The propeller end of a flooded drive line needs a piece that joins shaft, last bearing and propeller. Datum: the bearing's aft face.

- Bearing: 15 mm bore, 9 mm wide, running forward from the datum. It has plastic races and is slid on from aft.
- Shaft: a 12 mm laminate tube, bonded, its end 34 mm forward.
- Propeller hub: 10 mm bore, from 10 to 54 mm aft, slid on from aft, with a 3 mm cross pin 17 mm aft.
- Tail spinner: its 10.1 mm recess runs from 54 to 61 mm aft and must be centred. An M4 x 20 screw, head seated 72 mm aft, holds it.

Torque is 0.6 N m, or 3 N m if the propeller jams; thrust is up to 18 N forward. Seawater, for weeks at a time. One per vehicle, six vehicles a year.

Since bearing and hub both come on from aft, the diameters step up going forward: 9.97 mm for the hub, then 14.98 mm for the bearing. The step between them, 10 mm aft of the datum, takes the propeller's thrust.

The forward end has a 12.1 mm socket, 25 mm deep, for the tube. That leaves 1.44 mm of wall. At 3 N m the bond sees only 0.5 MPa.

The aft end stands 6 mm out of the hub and centres the spinner, and an M4 thread in it takes the spinner's screw. The reamed 3 mm cross hole carries the drive: 3,000 / 10 = 300 N at each side of the pin.

Titanium grade 2 doesn't corrode under a plastic race, where stainless steel can pit in still seawater. All of it is round, so it is turned from bar, then cross-drilled.

The model, in CadQuery:

```python
"""Aft journal. Socket for the tube, last journal, and seat of the propeller.

x runs forward from the part's aft end, which lies 60 aft of the bearing's aft face.
SHAFT_ENDS, HUB_X, DRIVE_PIN_X and AFT_JOURNAL_X are measured forward from the tip of the vehicle's tail.
"""

import math
import cadquery as cq

SHAFT_R = 6
SHAFT_ENDS = (120, 841)
BOND = 0.05
JOURNAL_R = 7.49
HUB_X = 32
HUB_L = 44
HUB_BORE_R = 5
DRIVE_PIN_X = 69


def tapped(size, depth, pitch):
    """depth is the thread's; the drill goes two and a half pitches further."""
    r = (size - pitch) / 2
    end = depth + 2.5 * pitch
    tip = end + r * math.tan(math.radians(31))
    return (
        cq.Workplane("XY")
        .polyline([(0, 0), (0, size / 2), (depth, size / 2), (depth, r), (end, r), (tip, 0)])
        .close()
        .revolve(360, (0, 0, 0), (1, 0, 0))
    )


AFT_JOURNAL_X = HUB_X - 6

shoulder, socket, seat = HUB_X + HUB_L - AFT_JOURNAL_X, SHAFT_ENDS[0] - AFT_JOURNAL_X, HUB_BORE_R - 0.015

propeller_seat = cq.Workplane("YZ").circle(seat).extrude(shoulder).faces("<X").edges().chamfer(0.5)

journal = (
    cq.Workplane("YZ", origin=(shoulder, 0, 0))
    .circle(JOURNAL_R)
    .extrude(socket + 25 - shoulder)
    .faces("<X").edges().chamfer(0.5)
    .cut(cq.Workplane("YZ", origin=(socket, 0, 0)).circle(SHAFT_R + BOND).extrude(25))
    .faces(">X").edges().chamfer(0.3)
    .union(propeller_seat)
)

spinner = tapped(4, 10, 0.7)
pin = (
    cq.Workplane("XZ", origin=(DRIVE_PIN_X - AFT_JOURNAL_X, 0, 0))
    .circle(3 / 2)
    .extrude(HUB_BORE_R, both=True)
)

result = journal.cut(spinner).cut(pin)
```
